In a mask-welding station, an air cylinder moves a tool bar that two 20 mm shafts guide. This plate carries cylinder and guides on two beams. Sizes are from the plate's centre.
- Beams: 24 mm wide, centred 109 mm to each side. Each has M6 threads 17 mm in front of and behind its middle, and a 4 mm dowel standing up 6 mm at the middle.
- Guides, from below, 63 mm to each side: ball bushings with a 32 mm body, a 54 mm round flange and four M5 screws on a 43 mm circle, at 45°.
- Cylinder, on top: 54 mm square, with M6 threads at ±20 mm both ways.
- A 32 mm coupling on the cylinder's axis rises into the plate's level.
- Load: 633 N along the cylinder, either way.
- A second unit stands 93 mm away.
- Needed: 400 a year.

The shafts bind unless both bushings stand parallel, so both seats and the dowel holes belong in one piece, bored in one clamping. I mill it from 6061 plate, 240 × 56 × 18 mm. The width just covers the 54 mm flanges and cylinder and stays clear of the next unit.

A 34 mm hole lets the coupling through and makes the middle the weakest section. With the load entering at the cylinder screws, the moment is 316 × (109 − 20) = 28,100 N·mm. The section left is 22 mm wide, so the stress is 28,100 / (22 × 18²/6) = 24 MPa, low for this alloy.

The 18 mm thickness also leaves 11.5 mm under the sunk M6 heads and gives the M5 bushing screws a full thread. The beam screws go in from above and the cylinder screws from below. The dowel holes are 7 mm deep, so the pins don't bottom. Upright corners are rounded 0.5 mm for the hand.

The part in OpenSCAD (millimetres):

```openscad
// Cylinder plate.

$fn = 96;
eps = 0.01;

function pair(half) = [-half, half];

// M6 screws
CLEARANCE = 6.6;
COUNTERBORE = 11;
SINK = 6.5;  // depth of a counterbore
LEAD_IN = 0.5;
CORNER_BREAK = 0.5;  // on upright corners that a hand meets
DOWEL = 4;
DOWEL_DEPTH = 7;
DIAGONALS = [45, 135, 225, 315];
SIDE_BEAM_X = pair(109);
HEAD_PLATE = [240, 56, 18];
HEAD_SCREWS = 17;
GUIDE_X = pair(63);
BUSH_D = 32;
BUSH_HOLES = 43;
BUSH_SCREW_D = 5;
CYLINDER_HOLES = pair(20);
JOINT_HOLE = 34;

// The cutters start at z = 0 and go up.
module drill(d, depth) {
    translate([0, 0, -eps])
        cylinder(d = d, h = depth + eps);
}

// A reamed or bored hole with its lead-in.
module seat(d, depth) {
    drill(d, depth);
    translate([0, 0, -eps])
        cylinder(r1 = d / 2 + LEAD_IN + eps, r2 = d / 2, h = LEAD_IN + eps);
}

module counterbore(through) {
    drill(CLEARANCE, through);
    drill(COUNTERBORE, SINK);
}

module rounded(size, r) {
    offset(r = r)
        offset(delta = -r)
            square(size, center = true);
}

module cylinder_plate() {
    t = HEAD_PLATE[2];
    through = t + eps;

    difference() {
        linear_extrude(height = t)
            rounded([HEAD_PLATE[0], HEAD_PLATE[1]], CORNER_BREAK);

        for (x = GUIDE_X)
            translate([x, 0, 0]) {
                seat(BUSH_D, through);
                for (a = DIAGONALS)
                    rotate([0, 0, a])
                        translate([BUSH_HOLES / 2, 0, 0])
                            drill(BUSH_SCREW_D, through);
            }

        drill(JOINT_HOLE, through);

        for (x = CYLINDER_HOLES, y = CYLINDER_HOLES)
            translate([x, y, 0])
                counterbore(through);

        for (x = SIDE_BEAM_X, y = pair(HEAD_SCREWS))
            translate([x, y, t])
                rotate([180, 0, 0])
                    counterbore(through);

        for (x = SIDE_BEAM_X)
            translate([x, 0, 0])
                seat(DOWEL, DOWEL_DEPTH);
    }
}

cylinder_plate();
```
